Behind the rear wall of a lifting column sits a control board, which service staff reach through a doorway. Design the door. All sizes are from the doorway's centre.

The doorway is 172 wide and 158 mm high with 6 mm corners, in a flat 2 mm aluminium wall. Four M4 nuts are fixed in the wall at (±50, ±87). A second sleeve slides up and down outside, with its inner face 7 mm from this wall, and must never touch the door or its screws, whose heads are 2.2 mm high. The sleeve has an opening of 184 × 190 mm with 6 mm corners. When the column is down it lines up with the doorway, and the door has to come out through it. Round the opening, at (±75, ±102) with the column down, four nuts stand 2 mm inward from the sleeve's inner face.

Spilt fluid must stay out; a foam gasket squeezed to 0.7 mm goes underneath. The door must be earthed through its screws. 150 a year.

Two openings set the size: the door must cover 172 × 158 mm and pass through 184 × 190 mm. At 178 × 186 mm it overlaps the doorway by 3 mm at the sides and 14 mm above and below, and leaves 3 and 2 mm a side on its way out. The screws sit in the deep overlaps, 6 mm from the edge.

Depth is tight. Gasket 0.7, sheet 2 and screw head 2.2 mm make 4.9 mm, so the moving sleeve clears the heads by 2.1 mm, and its nuts, which pass beside them, clear the sheet by 2.3 mm. That rules out a folded rim or handle, and a flat 2 mm sheet of 5052 is stiff enough over this span.

The door is laser-cut with 6 mm corners, tumbled and powder coated. The screw seats are masked to stay bare, so the screws earth it. The holes are 5 mm, to forgive small errors in the nuts' positions.

The model, in CadQuery:

```python
"""Lower door."""

import cadquery as cq

SLEEVE_T = 2
DOOR_R = 6
DOOR_SIZES = [(178, 186), (194, 216)]
DOOR_PITCHES = [(100, 174), (150, 204)]
k = 0

result = (
    cq.Workplane("XY")
    .box(*DOOR_SIZES[k], SLEEVE_T, centered=(True, True, False))
    .edges("|Z")
    .fillet(DOOR_R)
    .faces(">Z")
    .workplane(origin=(0, 0, SLEEVE_T))
    .rarray(*DOOR_PITCHES[k], 2, 2)
    .hole(2 * 2.5)
)
```
